- Holds the pinion's bearings in a right-angle gearbox and surrounds the coupling to the motor.
- Datum: the seam with the gear housing; positive toward the motor.
- Gear housing: 54 mm bore, 22 deep; six M5 threads, 10 deep, on a 62 mm circle. Oil must not leak.
- Two taper bearing cups, 47 mm across and 12 wide, back to back: backs at −8.75 and −3.75.
- Shaft seal 30 x 47 x 7, between 23.2 and 30.2.
- Coupling: turns, up to 46 mm across, from 33 onward.
- Motor adapter: face at 63, spigot 71.92 x 3; six M5 screws on an 81 mm circle reach 7.5 mm in.
- Load: at −36, up to 3.3 kN across and 3.3 kN along the axis, either way. The 7 kg motor hangs on the far end.
- Runs about 60 K above room temperature. Light; 2,000 a year.

Everything inside is round and must share one axis, so the part is turned from 6061 bar, without a die.

One 46.95 mm bore takes both cups and the seal. The cups are 0.05 tight, because 60 K of warming loosens aluminium on a 47 mm steel ring by about 0.03. A rib 5 mm wide, with a 41 mm hole, separates them and takes thrust both ways: the cups' 1 mm corners leave 270 mm² in contact, on which 3.3 kN is 12 MPa.

The 53.94 mm nose reaches 21 mm into the gear housing. Its O-ring groove lies over the rib, where the wall is thickest. Beyond 31 mm the bore opens to 72 for the coupling and the adapter's spigot. The six nose screws go in from there, with heads sunk 9.5 mm, so that 30 mm screws reach 8.5 mm into the threads.

Outside, the body grows from 78 mm at the seam to a 95 mm lip, which gives metal round the adapter's threads.

The model, in FreeCAD:

```python
"""Input housing."""

import math
import FreeCAD as App
import Part
from FreeCAD import Vector

PITCH = {2.5: 0.45, 3: 0.5, 4: 0.7, 5: 0.8, 6: 1, 8: 1.25, 10: 1, 12: 1.75}  # metric coarse, but fine for M10


class Via(tuple):
    """A point (diameter, z) that an arc passes through, between its two neighbours."""


def circle_of(diameter, count, first=0):
    turns = [math.radians(first + 360 * k / count) for k in range(count)]
    return [(diameter / 2 * math.cos(a), diameter / 2 * math.sin(a)) for a in turns]


OUTPUT_X = -157  # the output axis, from the motor's flange face
GROOVE_WIDE = 2
GROOVE_DEEP = 1.2
CUP_FIT = -0.05
ADAPTER_THICK = 32
INPUT_X = -95
INPUT_LENGTH = -ADAPTER_THICK - INPUT_X
INPUT_BORE, NOSE_D, NOSE_LENGTH = 72, 54, 21
ADAPTER_SCREWS, NOSE_SCREWS = circle_of(81, 6, 30), circle_of(62, 6, 30)
PINION_BEARING_OD, PINION_BEARING_WIDE = 47, 15.25  # 30204
SHIM, PINION_SHOULDER, BEARING_GAP = 0.5, 37.5, 5  # along the pinion, from the output axis; each shim is picked to size at assembly
PINION_FRONT_BACK = PINION_SHOULDER + SHIM + PINION_BEARING_WIDE  # where the outer rings bear
INPUT_STOP = OUTPUT_X + PINION_FRONT_BACK - INPUT_X
INPUT_WALL = 31
NOSE_PLAY = 0.06  # the cup inside swells the nose by half of it
INPUT_OUT = [(NOSE_D - NOSE_PLAY, -NOSE_LENGTH, 0.8), (NOSE_D - NOSE_PLAY, 0), (78, 0, 0.3), Via((83.5, 14)), (85, 26), (85, 47),
             Via((88.8, 53)), (95, 56), (95, INPUT_LENGTH, 0.3)]
CUP_SEAT = PINION_BEARING_OD + CUP_FIT
INPUT_IN = [(CUP_SEAT, -NOSE_LENGTH, 0.5), (CUP_SEAT, INPUT_STOP), (41, INPUT_STOP), (41, INPUT_STOP + BEARING_GAP), (CUP_SEAT, INPUT_STOP + BEARING_GAP),
            (CUP_SEAT, INPUT_WALL, 0.8), (INPUT_BORE, INPUT_WALL), (INPUT_BORE, INPUT_LENGTH, 0.5)]
INPUT_GROOVE = (NOSE_D - 2 * GROOVE_DEEP, -6, GROOVE_WIDE)


def contour(corners):
    """Corners (diameter, z) or (diameter, z, chamfer) of a closed turned section, as points (diameter, z)."""
    points = []
    for k, (d, z, *size) in enumerate(corners):
        for near in (corners[k - 1], corners[(k + 1) % len(corners)]) if size else ():
            share = size[0] / math.hypot((near[0] - d) / 2, near[1] - z)
            points.append((d + share * (near[0] - d), z + share * (near[1] - z)))
        points += [] if size else [corners[k]]
    return points


def turned(section):
    """The solid that a closed section makes around the z axis."""
    corners = contour(section)
    points = [Vector(d / 2, 0, z) for d, z in corners + corners[:1]]
    edges = []
    for k, corner in enumerate(corners):
        if isinstance(corner, Via):
            edges.append(Part.Arc(points[k - 1], points[k], points[k + 1]).toShape())
        elif not isinstance(corners[(k + 1) % len(corners)], Via):
            edges.append(Part.LineSegment(points[k], points[k + 1]).toShape())
    return Part.Face(Part.Wire(edges)).revolve(Vector(0, 0, 0), Vector(0, 0, 1), 360)


def groove(root, start, wide, deep=2):
    outer = root + 2 * deep
    return turned([(root, start), (outer, start), (outer, start + wide), (root, start + wide)])


def screw_hole(d, depth, head_d, head_deep):
    """A through hole with a counterbore, down from the origin."""
    return turned([(0, -depth), (d, -depth), (d, -head_deep), (head_d, -head_deep), (head_d, 0), (0, 0)])


def tapped_hole(d, depth):
    """A blind thread with its core hole, down from the origin."""
    core, deep = d - PITCH[d], depth + 2.5 * PITCH[d]
    return turned([(0, -deep - 0.3 * core), (core, -deep), (core, -depth), (d, -depth), (d, 0), (0, 0)])


def drill(part, hole, z, at):
    """Cuts a set of equal holes into the part, from the height z down."""
    return part.cut([hole.translated(Vector(x, y, z)) for x, y in at])


housing = turned(INPUT_OUT + INPUT_IN[::-1])
housing = housing.cut(groove(*INPUT_GROOVE))
housing = drill(housing, screw_hole(5.5, INPUT_WALL, 9.3, 9.5), INPUT_WALL, NOSE_SCREWS)
housing = drill(housing, tapped_hole(5, 9), INPUT_LENGTH, ADAPTER_SCREWS)

result = housing
Part.show(result)
```
